- Job: the moving core of a suction cup holder. It carries the cup, leads its air out sideways and slides 6 mm.
- Positions run back from the face that the cup's backing washer (hole 9.2 mm) rests on.
- Cup screw: M6, hollow. Its 9 mm collar must bottom 6 mm in front of that face, and its shank reaches 9.5 mm farther back.
- Hose fitting: M5 x 0.8, square to the axis at 10.5 mm, with a 10.5 mm round shoulder on a gasket whose sealing lip is 6.8 mm across. Its thread reaches 5.8 mm into this part.
- Hexagon guide: 9 mm across flats, 10.25 mm across corners, front end at 22.5 mm. This part must strike it after 6 mm.
- Spring: 7 mm inside, front end at 27 mm.
- End stop: its front face is at 34 mm, with a 4.5 mm bore 3.5 mm deep, then an M4 x 0.5 thread to 48 mm. It is tightened at 0.8 N m, and a set screw presses inward at 46 mm.
- Loads: 113 N pull; 7.8 N sideways, 18 mm in front of the datum.
- Air passage at least 2.4 mm; 5,000 a year.

Block, shaft and stem are one piece of brass C360, turned at both ends from 13 mm hexagon bar and nickel plated. The bar's own flats seat the fitting and take a spanner when the cup is changed.

The block is 16.5 mm long, so that its rear shoulder meets the guide after 6 mm. Behind it the shaft is milled to 8.9 mm across flats, 0.1 mm under its guide, and ends at 27 mm as the spring's seat. The stem is 6.44 mm, inside the spring.

At the front, a 9 mm spigot 6 mm long centres the washer and gives the screw's collar its stop. A 3.5 mm way joins the screw's hole to the port. The fitting's end stands 0.7 mm from the axis and leaves 2.45 mm of the way open.

At the rear, a 4.47 mm pilot centres the end stop, so the M4 x 0.5 thread only has to pull. The thread's relief is the weakest section: 113 N / 8.6 mm² = 13 MPa, beside about 120 MPa from tightening the end stop. The tail's last 4 mm are plain and 3.3 mm across, so the set screw never touches the thread.

The part in build123d (millimetres):

```python
"""Plunger."""

import math
from build123d import *

cup_h = 16
screw_at = 6
head_h = 3
screw_d = 6
screw_pitch = 1
collar_d, collar_h = 9, 3  # bottoms on the spigot and so sets the rubber's squeeze
screw_run_out = 1.5
washer_t = 2
block_at = cup_h + washer_t
block_af, block_corner_d, block_len = 13, 14.8, 16.5
port_z = 10.5
stroke = 6
stem_play, hex_play = 0.06, 0.1  # the stem is as thick as the end stop's bush; the hexagon runs greased, with room for the nickel and for what its guide closes when pressed in
hex_af, hex_corner_d = 9, 10.1
hex_len = 10.5
stem_d = 6.5
spigot_len = block_at - screw_at - head_h - collar_h
screw_tap_depth, screw_drill_depth = 11, 13
port_d, port_pitch = 5, 0.8  # M5 pneumatic port
port_relief, port_tap_depth, port_drill_depth = 0.8, 7, 8.5
way_d = 3.5
pilot_d, pilot_len, pilot_play = 4.5, 3, 0.03  # centres the end stop's bush on the stem
tail_d = 4
tail_len = 7
tail_neck_len = 1.2
tail_core_d = 3.3  # the thread's relief, and the plain end on which the set screw bears
stopper_at = block_at + block_len + stroke
stopper_flange_t = 0.6
sleeve_at = stopper_at + stopper_flange_t
sleeve_len = 20.9
sleeve_end = sleeve_at + sleeve_len
stop_h = 4
bush_len = 10  # the end stop's bush, which carries the stem on to 44 mm
stem_end = sleeve_end - block_at - bush_len
tail_z = stem_end + pilot_len
tail_end = stem_end + bush_len + stop_h
edge, lead = 0.2, 0.3
relief_play = 0.5  # of a counterbore over its thread
drill_point = 140


def tan(degrees):
    return math.tan(math.radians(degrees))


def point_len(d):
    """The length of a drill's point."""
    return d / 2 / tan(drill_point / 2)


def tapped_hole(d, pitch, relief, tap_depth, drill_depth):
    """Half the section of a counterbored blind thread, from its mouth at z = 0 inward along +z."""
    core, mouth = d - pitch, d + relief_play
    return [(0, 0), (mouth / 2 + edge / 2, 0), (mouth / 2, edge / 2), (mouth / 2, relief), (d / 2, relief), (d / 2, tap_depth),
            (core / 2, tap_depth), (core / 2, drill_depth), (0, drill_depth + point_len(core))]


def threaded_stub(d, length, neck_d, neck_len, tip_d):
    """The outline of a thread with its relief and chamfer, from the shoulder at z = 0 along +z."""
    return [(neck_d / 2, 0), (neck_d / 2, neck_len), (d / 2, neck_len), (d / 2, length - (d - tip_d) / 2), (tip_d / 2, length)]


stem_r, pilot_r, hex_end = (stem_d - stem_play) / 2, (pilot_d - pilot_play) / 2, block_len + hex_len
tail = [(r, tail_z + z) for r, z in threaded_stub(tail_d, tail_len, tail_core_d, tail_neck_len, tail_core_d)]
with BuildPart() as plunger:
    with BuildSketch(Plane.XZ):
        Polygon((0, -spigot_len), (collar_d / 2 - lead, -spigot_len), (collar_d / 2, lead - spigot_len), (collar_d / 2, 0),
                (block_corner_d / 2, 0), (block_corner_d / 2, block_len), (hex_corner_d / 2, block_len),
                (hex_corner_d / 2, hex_end - lead), (hex_corner_d / 2 - lead, hex_end), (stem_r, hex_end),
                (stem_r, stem_end - edge), (stem_r - edge, stem_end), (pilot_r, stem_end), (pilot_r, tail_z - lead), (pilot_r - lead, tail_z), *tail,
                (tail_core_d / 2, tail_end - lead), (tail_core_d / 2 - lead, tail_end), (0, tail_end), align=None)
    revolve(axis=Axis.Z)
    # Flats of the port block, and those that run in the hexagon guide
    for z, length, af in ((0, block_len, block_af), (block_len, hex_len, hex_af - hex_play)):
        with BuildSketch(Plane.XY.offset(z)):
            Circle(block_af)
            RegularPolygon(af / 2, 6, major_radius=False, mode=Mode.SUBTRACT)
        extrude(amount=length, mode=Mode.SUBTRACT)
    # Thread for the cup screw
    with BuildSketch(Plane.XZ):
        Polygon(*[(r, z - spigot_len) for r, z in tapped_hole(screw_d, screw_pitch, screw_run_out, screw_tap_depth, screw_drill_depth)], align=None)
    revolve(axis=Axis.Z, mode=Mode.SUBTRACT)
    # Air way to the port
    with BuildSketch(Plane.XZ):
        Polygon((0, 0), (way_d / 2, 0), (way_d / 2, port_z), (0, port_z + point_len(way_d)), align=None)
    revolve(axis=Axis.Z, mode=Mode.SUBTRACT)
    # Port thread
    with BuildSketch(Plane.YZ):
        Polygon(*[(block_af / 2 - z, port_z + r) for r, z in tapped_hole(port_d, port_pitch, port_relief, port_tap_depth, port_drill_depth)], align=None)
    revolve(axis=Axis((0, 0, port_z), (0, 1, 0)), mode=Mode.SUBTRACT)

result = plunger.part
```
